- Leads the air from an engine's fan into a square cooler core.
- Datum: the fan's axis where it meets the cooler's face; distances upstream from that face.
- Core: 1,000 × 1,000 mm, centred on the axis.
- Cooler fixings: four M8 threads at 520 mm either side, 400 below and 300 above the axis.
- Fan ring: 918 mm outside, 60 long, its middle 90 upstream. This part carries it.
- A fan guard is held on the upstream side by eight M6 screws, at (±482, ±380) and (±100, ±482).
- Air: about 6 m³/s, up to about 50 °C. Outdoor machine, with engine vibration.
- 150 a year.

The fan blows through a circle, but the core is square, and its corners lie outside that circle. The air needs some depth to spread, so the shroud is a shallow box that holds the ring's plate 80 mm in front of the core.

It is 2 mm DC01, laser cut, folded, welded and powder coated. The plate has a 918.4 mm hole, which takes the ring with 0.2 mm all round for welding. It meets the ring 10 mm from the ring's middle, so the ring is held near its centre. About 41 mm of plate is left at the narrowest, and the box's four walls stiffen it there.

The walls follow the core's edge at 500 mm. On both sides a flange turns outward against the cooler, to 535 mm, and takes the four M8 screws where a spanner reaches them. The guard's screws go into rivet nuts in the plate, because nobody can hold a nut inside the closed box.

The model, in CadQuery:

```python
"""Shroud.

The origin lies on the fan's axis, 182 downstream of the cooler's face; x runs downstream, z up.
"""

import cadquery as cq

CLEAR = {4: 4.5, 5: 5.5, 6: 6.6, 8: 9, 10: 11, 12: 13.5, 16: 18}  # clearance hole for each thread
NUT_HOLE = {6: 9, 8: 11}  # holes for rivet nuts
SHEET = 2
RELIEF = 5
LIP = 25
SEAM = 1
CORE_HALF = 500
COOLER_X = (-182, -107)
SHROUD_X = -262
SHROUD_BOLT_Y = 520
SHROUD_BOLT_Z = (-400, 300)
FAN_RING_D = 914
GUARD_BOLT = 482
GUARD_BOLTS_ALONG = 380


def both(half, middle=0):
    return (middle - half, middle + half)


def grid(us, vs):
    return [(u, v) for u in us for v in vs]


def channel(tip):
    """A U of folded sheet along Z, with its web at SHROUD_X and its flanges reaching to tip."""
    length = 2 * (CORE_HALF - RELIEF)
    outer = (
        cq.Workplane("XY", origin=(SHROUD_X, 0, 0))
        .box(tip - SHROUD_X, 2 * CORE_HALF, length, centered=(False, True, True))
        .edges("|Z and <X")
        .fillet(2 * SHEET)
    )
    inner = (
        cq.Workplane("XY", origin=(SHROUD_X + SHEET, 0, 0))
        .box(tip - SHROUD_X, 2 * (CORE_HALF - SHEET), length, centered=(False, True, True))
        .edges("|Z and <X")
        .fillet(SHEET)
    )
    return outer.cut(inner)


GUARD_BOLTS = grid([GUARD_BOLT], both(GUARD_BOLTS_ALONG)) + grid([100], both(GUARD_BOLT))
BOTH_GUARD_BOLTS = GUARD_BOLTS + [(-y, z) for y, z in GUARD_BOLTS]

seat = COOLER_X[0] - SHEET

sides = channel(COOLER_X[0] - RELIEF)
ends = channel(COOLER_X[0] - SEAM).rotate((0, 0, 0), (1, 0, 0), 90)

# bolting flange, folded outwards from the side
bottom, top = SHROUD_BOLT_Z[0] - 40, SHROUD_BOLT_Z[1] + 40
middle = (bottom + top) / 2
tip = SHROUD_BOLT_Y + 15
flange = (
    cq.Workplane("XY", origin=(0, 0, bottom))
    .polyline([
        (seat - LIP, CORE_HALF),
        (seat, CORE_HALF),
        (seat, tip),
        (COOLER_X[0], tip),
        (COOLER_X[0], CORE_HALF - SHEET),
        (seat - LIP, CORE_HALF - SHEET),
    ])
    .close()
    .extrude(top - bottom)
    .edges(cq.selectors.NearestToPointSelector((seat, CORE_HALF, middle)))
    .fillet(SHEET)
    .edges(cq.selectors.NearestToPointSelector((COOLER_X[0], CORE_HALF - SHEET, middle)))
    .fillet(2 * SHEET)
)

fan_hole = (
    cq.Workplane("YZ", origin=(SHROUD_X, 0, 0))
    .circle((FAN_RING_D + 2 * SHEET + 0.4) / 2)
    .extrude(SHEET)
)
guard_holes = (
    cq.Workplane("YZ", origin=(SHROUD_X, 0, 0))
    .pushPoints(BOTH_GUARD_BOLTS)
    .circle(NUT_HOLE[6] / 2)
    .extrude(SHEET)
)
bolt_holes = (
    cq.Workplane("YZ", origin=(seat, 0, 0))
    .pushPoints(grid(both(SHROUD_BOLT_Y), SHROUD_BOLT_Z))
    .circle(CLEAR[8] / 2)
    .extrude(SHEET)
)

result = (
    sides.union(ends)
    .union(flange)
    .union(flange.mirror("XZ"))
    .cut(fan_hole)
    .cut(guard_holes)
    .cut(bolt_holes)
)
```
